In an actuator, a driven ball nut in this housing moves a 25 mm screw up and down with up to 16 kN.

The datum is the underside, on the screw's axis. The nut's two bearings, 62 mm across and 14 mm high, start at 7 and 53 mm. Two gear housings bolt on left and right, 38 mm from the axis, with their own axis at 40 mm; each has a 48 mm locating rim, 2 mm high, and a 31 mm nose that reaches 6.5 mm in, with a bevel pinion ahead of it. Their M5 screws stand at (±29.5, ±16) mm. Two lugs hang from M6 screws at (±32, ±27.5) mm. A cap on M5 screws at (±22, ±29) mm closes the top, and a sump the underside. At full extension a stop strikes there with about 24 kN; at full retraction it strikes the sump's floor as hard. The sump hangs from eight M3 screws at (±22.5, ±26) and (±22.5, ±32.5) mm. Dowels of 3 mm at (-14, -31) and (14, 31) mm place it, and one of 4 mm places each lug, at (33, 11) and (-33, -11) mm. Fitters must see the gears mesh. Wet outside; 120 a year.

Everything here hangs on the two bearings being in line, so I give them one straight bore of 61.98 mm, 63 mm deep from the top and cut in one chucking. The block is 76 mm square and 70 mm high, with 7 mm of wall between the bore and each flat side. Behind the gear housings' recesses, which lie partly over both bearing seats, only 4.5 mm stays. The pinions' openings go right through and cut up to 2.75 mm into the foot of the upper seat; the other 11.25 mm of its height hold the bearing all round.

Stainless 303 machines well and needs no coating. It expands by about 17 millionths per degree against 12 for the bearings, where aluminium has 23, so the seats loosen less when warm.

The floor is 6.5 mm thick inside a shallow relief, so that the lower bearing rests only on its outer ring. The same floor takes the stop from below; the screw passes it in a 26.5 mm hole.

Each side has a 48 mm recess for the gear housing's rim and a 31.5 mm opening through which the pinion goes in. A 32 × 22 mm window in front shows the mesh and is closed by a plate.

The part in CadQuery (millimetres):

```python
"""Centre housing."""

import math

import cadquery as cq


def corners(u, v):
    return [(a * u, b * v) for a in (-1, 1) for b in (-1, 1)]


PITCH = {2: 0.4, 2.5: 0.45, 3: 0.5, 4: 0.7, 5: 0.8, 6: 1, 8: 1.25}  # ISO 261, coarse
LEAD_IN = 0.5  # chamfer on bores and spigots
CORE = 38  # half the centre housing
CORE_BOTTOM, CORE_TOP, LANE_Z = 36, 106, 76  # counted from the actuator's datum, 36 below the underside, as are the heights of lower bearing and front plate; the part itself is built from its underside
FLOOR_HOLE_D, FLOOR_RELIEF_D, FLOOR_RELIEF = 26.5, 52, 0.5  # the floor under the lower nut bearing is the upper stop
B_BEARING = (35, 62, 14)  # 7007
B_BEARING_SEAT = B_BEARING[1] - 0.02  # 62 N7
B_LOWER_BEARING_Z = 43
LANE_BOLTS = corners(29.5, 16)  # M5
LANE_SPIGOT_D = 48
NOSE_D = 31
FRONT_PLATE = (72, 50, 2, 74)  # width, height, thickness, height of its middle
FRONT_PLATE_SCREWS = corners(32, 21)
DATA_PLATE_AT = (-2, 6)
DATA_PLATE_SCREWS = [(-20, 0), (20, 0)]
CAP_BOLTS = corners(22, 29)
SUMP_SCREWS, SUMP_PINS = corners(22.5, 26) + corners(22.5, 32.5), [(-14, -31), (14, 31)]  # they hold the lower stop against a stalled motor
LUG_X = 26
LUG_SCREWS = [(6, -27.5), (6, 27.5)]
LUG_PIN = (7, 11)


def beside(y):
    """Sketch plane square to y: u is x, v is z, and it extrudes toward -y."""
    return cq.Workplane("XZ").workplane(offset=-y)


def level(z):
    return cq.Workplane("XY").workplane(offset=z)


def drill(plane, places, d, depth):
    """Plain holes; the sign of depth is the way along the plane's normal."""
    return plane.pushPoints(places).circle(d / 2).extrude(depth)


def tap(plane, places, size, depth):
    """Blind tapped holes, drilled on past the thread."""
    pitch = PITCH[size]
    core_depth = depth + math.copysign(2 * pitch, depth)
    return drill(drill(plane, places, size, depth), places, size - pitch, core_depth)


LUG_BOLTS = [(side * (LUG_X + u), v) for side in (1, -1) for u, v in LUG_SCREWS]
LUG_PINS = [(side * (LUG_X + LUG_PIN[0]), side * LUG_PIN[1]) for side in (1, -1)]

height, lane = CORE_TOP - CORE_BOTTOM, LANE_Z - CORE_BOTTOM
plate_z, seat = FRONT_PLATE[3] - CORE_BOTTOM, CORE_TOP - B_LOWER_BEARING_Z

part = (
    cq.Workplane("XY")
    .rect(2 * CORE, 2 * CORE)
    .extrude(height)
    .faces(">Z")
    .workplane()
    .cboreHole(FLOOR_HOLE_D, B_BEARING_SEAT, seat)
    .faces(">Z")
    .edges("%CIRCLE")
    .chamfer(LEAD_IN)
    .cut(drill(level(height), [(0, 0)], FLOOR_RELIEF_D, -(seat + FLOOR_RELIEF)))
)

for side, face in ((-1, "<X"), (1, ">X")):
    flank = cq.Workplane("YZ").workplane(offset=side * CORE)
    part = (
        part.cut(drill(flank, [(0, lane)], LANE_SPIGOT_D, -side * 2.5))
        .faces(face)
        .edges("%CIRCLE")
        .chamfer(LEAD_IN)
        .cut(drill(flank, [(0, lane)], NOSE_D + 0.5, -side * 13))  # a pinion goes in here
        .cut(tap(flank, [(y, lane + z) for y, z in LANE_BOLTS], 5, -side * 9.3))
    )

# window to check the bevel mesh
window = beside(-CORE).center(0, lane - 1).rect(32, 22).extrude(-12).edges("|Y").fillet(5.5)
plate_screws = [(u, plate_z + v) for u, v in FRONT_PLATE_SCREWS]
data_screws = [(DATA_PLATE_AT[0] + u, plate_z + DATA_PLATE_AT[1] + v) for u, v in DATA_PLATE_SCREWS]

result = (
    part.cut(window)
    .cut(tap(beside(-CORE), plate_screws, 3, -4.8))
    .cut(drill(beside(-CORE), data_screws, 2.5, -3))  # clear the data plate's screws
    .cut(tap(level(height), CAP_BOLTS, 5, -10.3))
    .cut(tap(level(0), LUG_BOLTS, 6, 9.6))
    .cut(tap(level(0), SUMP_SCREWS, 3, 7))
    .cut(drill(level(0), SUMP_PINS, 3, 3))
    .cut(drill(level(0), LUG_PINS, 4, 5))
)
```
